A mower's caster swivels on a vertical 12 mm stainless rod. The rod passes through two 18 mm reamed holes, one above the other, in the 6 mm walls of an aluminium bracket. The walls' outer faces are 90 mm apart. Design the bearing that goes into each hole; upper and lower should be the same piece.

Under the lower wall, a 22 mm collar on the rod pushes upward with the caster's load. Above the upper wall, an M12 nut keeps the rod from dropping out. Both can be set anywhere up to 5 mm from the wall.

The worst upward load is 640 N, and the wheel's contact trails the rod by 38 mm. The swivel turns slowly and without limit, in wet grass and grit, and nobody will grease it. Eight per mower make 4,800 a year.

With no grease and plenty of water, a plain acetal bush on stainless steel is enough. The trail gives a moment of 640 × 38 = 24 N m. The two bushes' middles are 84 mm apart, so each takes about 290 N sideways, or 2 MPa over its 12 mm length.

A 26 mm flange, 3 mm thick, lies on the bracket's outer face and takes the thrust. The 22 mm collar presses on it with about 2.4 MPa. The body is 9 mm long, so it reaches 3 mm past the wall and lengthens the bearing.

The outside is 18.06 mm for a light press into the 18 mm hole, with a tapered lead-in. The bore is 12.2 mm, which leaves running play after pressing. I have it turned from bar: the bore then has no draft, and the rod bears along its full length.

The part in build123d (millimetres):

```python
"""Swivel bush."""

from build123d import *

LEG_D = 12
FORK_BUSH = 18


def shifted(points, inset):
    """An anticlockwise polygon with its sides moved inward, all alike or each by its own amount."""
    corners, out = [Vector(p) for p in points], []
    inset = inset if isinstance(inset, list) else [inset] * len(corners)
    for k, p in enumerate(corners):
        a, b = (p - corners[k - 1]).normalized(), (corners[(k + 1) % len(corners)] - p).normalized()
        q = p + (b * inset[k - 1] - a * inset[k]) / a.cross(b).Z
        out.append((q.X, q.Y))
    return out


def rounded(points, radii=0, inset=0):
    """A polygon with a radius at each corner."""
    points = shifted(points, inset) if inset else points
    radii = radii if isinstance(radii, list) else [radii] * len(points)
    if sum(a[0] * b[1] - a[1] * b[0] for a, b in zip(points, points[1:] + points[:1])) < 0:
        points, radii = points[::-1], radii[::-1]
    with BuildSketch() as sketch:
        Polygon(*points, align=None)
        for p, r in zip(points, radii):
            if r:
                fillet(sketch.vertices().sort_by_distance((*p, 0))[0], r)
    return sketch.sketch


def turned(profile, radii=0):
    """A profile of (radius, z), ready to revolve about Z."""
    return Plane.XZ * rounded(profile, radii)


SWIVEL_BUSH_SIZES = (LEG_D + 0.2, FORK_BUSH + 0.06, 9, 26, 3)


def flanged_bush(bore, d, length, flange_d, flange_t):
    """Its flange stands on z = 0; the body points down and ends in a lead-in."""
    with BuildPart() as part:
        revolve(turned([(bore / 2, -length), (d / 2 - 0.4, -length), (d / 2, 0.6 - length), (d / 2, 0), (flange_d / 2, 0), (flange_d / 2, flange_t), (bore / 2, flange_t)]), Axis.Z)
    return part.part


result = flanged_bush(*SWIVEL_BUSH_SIZES)
```
